12,000 a year of the piece that anchors a hand clamp in a thin, perforated welding table.

Datum: the hole's centre and the plate's top. The plate is 4 mm steel with 16.1 holes, 50 apart. Below it, 10 mm is free, apart from frame supports whose nearest corner is 26.4 from the hole's centre. The clamp's post stands over the hole's centre and starts 17 above the plate. It is a steel bar, 13.5 x 6.5 with R2 corners and a shallow flute 6 wide in each broad face, its long side pointing at the clamp's screw. The screw is 68 from the centre and pulls the clamp up with as much as 1,500 N.

The welder puts it in from above with one hand and no tools, and turns it to face any way. Loosened, it must not fall over. Expect spatter.

The upward pull tries to tip the clamp, so the foot grips the plate from both sides. A heel bears on top 18.5 behind the centre, and a toe below at 23 in front. At 1,500 N the toe carries 1,500 x 86.5 / 41.5 = 3.1 kN.

The toe curves out from a neck that passes the hole. It ends 25 from the centre and goes 9 below the plate, so it swings clear of the frame. Its pad is 11.5 wide to spread the load. A 15.6 peg, 0.8 deep, centres the foot and lets it swivel. A lip behind the neck catches about 1 mm under the rim, so a loose clamp stays up. Peg and lip are 4.5 apart, enough for the plate to pass.

These curves suit investment casting, in 42CrMo4 hardened for the slim neck. On top, a blended seat leads into 10 mm of the post's own section, so the weld joins equal sections.

CAD program (CadQuery, mm):

```python
"""Clamp foot. The peg swivels in a system 16 hole. Loaded, the heel bears on the plate and the toe under it; unloaded, the lip keeps the clamp upright."""

from math import radians, tan
import cadquery as cq

TOP_T = 4
HOLE_D = 16
TOE_ROOM = 10  # apart from its supports, the frame stays so far under the plate, so that the toe fits under every hole
RAIL_W = 13.5  # the rail is the clamp's post
RAIL_T = 6.5
RAIL_R = 2
FLUTE_W, FLUTE_DEPTH = 6, 0.5
HEEL, SHOE_FRONT, SHOE_W, SHOE_T, SHOE_R, SHOE_EDGE = 18.5, HOLE_D / 2, 22, 5, 3, 0.8
SEAT_H, SEAT_SPREAD = 2, 2.5  # the foot blends into the rail
WELD_STUB = 10  # of the rail's section, so that the butt weld joins like sections away from the seat
RAIL_FROM = SHOE_T + SEAT_H + WELD_STUB
PEG_D, PEG_H = HOLE_D - 0.4, 0.8  # drops into the hole and keeps the lip under the plate
HOOK_D = 15.5
HOOK_R = 5
HOOK_EDGE = 5.5
HOOK_ROOT = 1.8
HOOK_W, HOOK_DEPTH, HOOK_BELLY = 12.5, TOP_T + TOE_ROOM - 1, 3.5
PLATE_PLAY = 0.5  # a plate at its thickest still passes between peg and lip
HOOK_BACK, LIP_GAP, LIP_ROOT = 2, PEG_H + TOP_T + PLATE_PLAY, 0.5  # the hook lies behind the peg, which leaves a lip under the hole's rear rim
TOE_L, TOE_TIP, TOE_RISE, TOE_GAP = 25, 9.5, 12, TOP_T + 1.3  # swings clear of the frame's supports
TOE_PAD_L, TOE_PAD_W = 4, 11.5  # broad, and midway between two holes' rims, where the plate bears most


def rounded(corners):
    """A polygon from (x, y, corner radius)."""
    points = [corner[:2] for corner in corners]
    polygon = cq.Sketch().polygon(points + points[:1])
    for x, y, radius in corners:
        if radius:
            polygon = polygon.reset().vertices(cq.selectors.NearestToPointSelector((x, y, 0))).fillet(radius)
    return polygon.reset()


def rail_outline():
    """The drawn section, fluted on both faces: (x, y, corner radius)."""
    x, y = RAIL_W / 2, RAIL_T / 2
    floor = FLUTE_W / 2 - 2 * FLUTE_DEPTH
    side = [(x, y, RAIL_R), (FLUTE_W / 2, y, 0), (floor, y - FLUTE_DEPTH, 0), (-floor, y - FLUTE_DEPTH, 0), (-FLUTE_W / 2, y, 0), (-x, y, RAIL_R)]
    return side + [(-u, -v, r) for u, v, r in side]


neck = (
    cq.Sketch()
    .push([(-HOOK_BACK, 0)])
    .circle(HOOK_D / 2)
    .reset()
    .push([(SHOE_FRONT - HOOK_R + HOOK_D / 2, 0)])
    .rect(HOOK_D, HOOK_D, mode="s")
    .reset()
    .vertices(">X")
    .fillet(HOOK_EDGE)
    .reset()
)
toe = (
    cq.Workplane(cq.Plane((SHOE_FRONT, 0, -PEG_H - SHOE_FRONT), (0, 0, 1), (1, 0, 0)))
    .placeSketch(neck)
    .extrude(TOE_L)
)
foot = (
    cq.Workplane("XY", origin=(0, 0, -PEG_H))
    .placeSketch(neck)
    .revolve(90, (SHOE_FRONT, 0), (SHOE_FRONT, -1))
    .union(toe)
    .union(cq.Workplane("XY").circle(HOLE_D).extrude(-PEG_H))
    .edges("|Y")
    .edges(">Z")
    .fillet(HOOK_ROOT)
)
toe_pad = (
    cq.Workplane("XY", origin=(TOE_L, 0, -TOE_GAP))
    .placeSketch(cq.Sketch().rect(2 * TOE_PAD_L, TOE_PAD_W).vertices().fillet(HOOK_ROOT))
    .extrude(TOE_GAP - TOE_TIP)
)
foot = foot.union(toe_pad)

# flanks and belly
flanks = (
    cq.Workplane("YZ")
    .placeSketch(cq.Sketch().rect(HOOK_W, 2 * HOOK_DEPTH).vertices().fillet(HOOK_BELLY))
    .extrude(2 * TOE_L, both=True)
)
# the toe's tip and the lip, both round about the peg
swing = (
    cq.Workplane("YZ")
    .placeSketch(rounded([(0, 0, 0), (0, -TOE_TIP - TOE_L * tan(radians(TOE_RISE)), 0), (TOE_L, -TOE_TIP, HOOK_ROOT), (TOE_L, -LIP_GAP, 0),
                          (HOOK_D / 2 + (HOLE_D - HOOK_D) / 2, -LIP_GAP, LIP_ROOT), (HOLE_D / 2, 0, 0)])
                 if HOOK_D == HOLE_D else
                 rounded([(0, 0, 0), (0, -TOE_TIP - TOE_L * tan(radians(TOE_RISE)), 0), (TOE_L, -TOE_TIP, HOOK_ROOT), (TOE_L, -LIP_GAP, 0),
                          (HOOK_D / 2, -LIP_GAP, LIP_ROOT), (HOOK_D / 2, 0, 0)]))
    .revolve(360, (0, 0), (0, 1))
)
foot = foot.intersect(flanks).intersect(swing)
foot = foot.union(cq.Workplane("XY").circle(PEG_D / 2).extrude(-PEG_H))

shoe = (
    cq.Workplane("XY", origin=((SHOE_FRONT - HEEL) / 2, 0, 0))
    .rect(HEEL + SHOE_FRONT, SHOE_W)
    .extrude(SHOE_T)
    .edges("|Z")
    .fillet(SHOE_R)
    .faces(">Z")
    .edges()
    .fillet(SHOE_EDGE)
)
seat_foot = (
    cq.Sketch()
    .push([(-SEAT_SPREAD / 2, 0)])
    .rect(RAIL_W + SEAT_SPREAD, RAIL_T + 2 * SEAT_SPREAD)
    .reset()
    .vertices()
    .fillet(RAIL_R + SEAT_SPREAD / 2)
)
seat_top = cq.Sketch().rect(RAIL_W, RAIL_T).vertices().fillet(RAIL_R)
seat = (
    cq.Workplane("XY", origin=(0, 0, SHOE_T))
    .placeSketch(seat_foot, seat_top.moved(cq.Location((0, 0, SEAT_H))))
    .loft()
)
stub = (
    cq.Workplane("XY", origin=(0, 0, RAIL_FROM))
    .placeSketch(rounded(rail_outline()))
    .extrude(-WELD_STUB)
)

result = foot.union(shoe).union(seat).union(stub)
```
